- Ties a humanoid's two torso sides together at the top, carries the neck's servo, and takes the lifting eyes.
- Datum: the neck's axis, with z = 0 on the seat of the neck collar; y rearward.
- Torso sides: inner faces at x = ±131. Four M4 × 16 screws come through each 6 mm side at y = ±10 and ±37, z = −4.
- Servo, from below: 44 mm case with its front face at z = −3, a 24 mm output that rises to z = 4, four M2.5 × 8 screws from above on a 38 mm circle at 45°.
- Collar: M3 screws at x = ±43, y = ±25.
- Two M8 lifting eyes, seated at z = 0, x = ±116, y = −23.
- Load: a 66 kg robot on the two eyes, and 4 N m from the neck.
- Five a year, indoors.

Everything here bolts to one level, so a flat plate does: 262 × 88 mm, milled from 6061. The side screws set its thickness. An M4 thread in the edge needs metal above and below, and 8 mm leaves 2 mm each way.

The servo wants only 3 mm under its screw heads. The plate is therefore relieved from below by 44.2 mm, 5 mm deep, which also centres the case. A 25 mm hole clears the output.

Each eye takes 66 × 9.81 / 2 = 324 N. It sits 15 mm from the torso side, so the plate bends by only 4.9 N m, or 6 × 4,900 / (28 × 8²) = 16 MPa where windows narrow it to 28 mm. The eye's thread has the full 8 mm of metal.

Between collar and eyes nothing bolts on. The two windows there, 42 × 60 mm, take out about 105 g.

The part in FreeCAD (millimetres):

```python
"""Torso top, in the robot's own coordinates: z = 0 is the floor, and the brief's z = 0, the collar's seat, lies at z = 1318."""

import math
import FreeCAD as App
import Part
from FreeCAD import Vector

UP = Vector(0, 0, 1)
DOWN = Vector(0, 0, -1)
THREADS = {2.5: (0.45, 2.9), 3: (0.5, 3.4), 4: (0.7, 4.5)}  # pitch, clearance hole
BOSS_FLOOR = 3


def ring(pcd, count, first=0):
    return [(pcd / 2 * math.cos(a), pcd / 2 * math.sin(a)) for a in (math.radians(first + 360 * k / count) for k in range(count))]


def grid(us, vs):
    return [(u, v) for u in us for v in vs]


PLATE = 8
ARM_PLATE = 6
SERVO_D = 44
SERVO_OUT_D = 24
SERVO_PLATE = 3
SERVO_SCREWS = ring(38, 4, 45)
SIDE_X, TOP_Z = 131, 1310  # the side plates' inner faces, and the top plate's underside
TOP_Y = 44
TOP_SCREWS = grid((-37, -10, 10, 37), (TOP_Z + PLATE / 2,))  # points are (y, z)
EYES = grid((-116, 116), (-23,))
COLLAR_SCREWS = grid((-43, 43), (-25, 25))


def rods(d, length, points, direction=UP):
    return [Part.makeCylinder(d / 2, length, p, direction) for p in points]


def tap(d, length, points, direction, through=0):
    """Tapped holes that go 1 past the screws' tips, on a core hole 3 pitches deeper; or right through, so far past the tips."""
    pitch, depth = THREADS[d][0], length + (through or 1)
    holes = rods(d, depth, points, direction)
    if not through:
        holes += rods(d - pitch, depth + 3 * pitch, points, direction)
    return holes


def servo_seat(z):
    """A servo's holes in the wall that lies on its front face; the thicker plate is relieved for its case."""
    hole = THREADS[2.5][1]
    relief = PLATE - SERVO_PLATE
    return (
        rods(SERVO_OUT_D + 1, SERVO_PLATE, [Vector(0, 0, z)])
        + rods(hole, 8 + 1.5, [Vector(x, y, z + SERVO_PLATE + 0.5) for x, y in SERVO_SCREWS], DOWN)
        + rods(SERVO_D + 0.2, relief, [Vector(0, 0, z - relief)])
    )


def pocket(x0, x1, y0, y1, r):
    block = Part.makeBox(x1 - x0, y1 - y0, PLATE, Vector(x0, y0, TOP_Z))
    return block.makeFillet(r, [e for e in block.Edges if e.BoundBox.ZLength > PLATE / 2])


def make_torso_top():
    top = Part.makeBox(2 * SIDE_X, 2 * TOP_Y, PLATE, Vector(-SIDE_X, -TOP_Y, TOP_Z))
    tools = servo_seat(TOP_Z + PLATE - SERVO_PLATE)
    for side in (-1, 1):
        x0, x1 = sorted((side * 58, side * 100))
        tools.append(pocket(x0, x1, -30, 30, 10))
    tools += rods(8, PLATE, [Vector(x, y, TOP_Z) for x, y in EYES])
    for side in (-1, 1):
        heads = [Vector(side * (SIDE_X + ARM_PLATE), y, z) for y, z in TOP_SCREWS]
        tools += tap(4, 16, heads, Vector(-side, 0, 0))
    heads = [Vector(x, y, TOP_Z + PLATE + BOSS_FLOOR) for x, y in COLLAR_SCREWS]
    tools += tap(3, 8, heads, DOWN, through=4)
    for tool in tools:
        top = top.cut(tool)
    return top.removeSplitter()


result = make_torso_top()
Part.show(result)
```
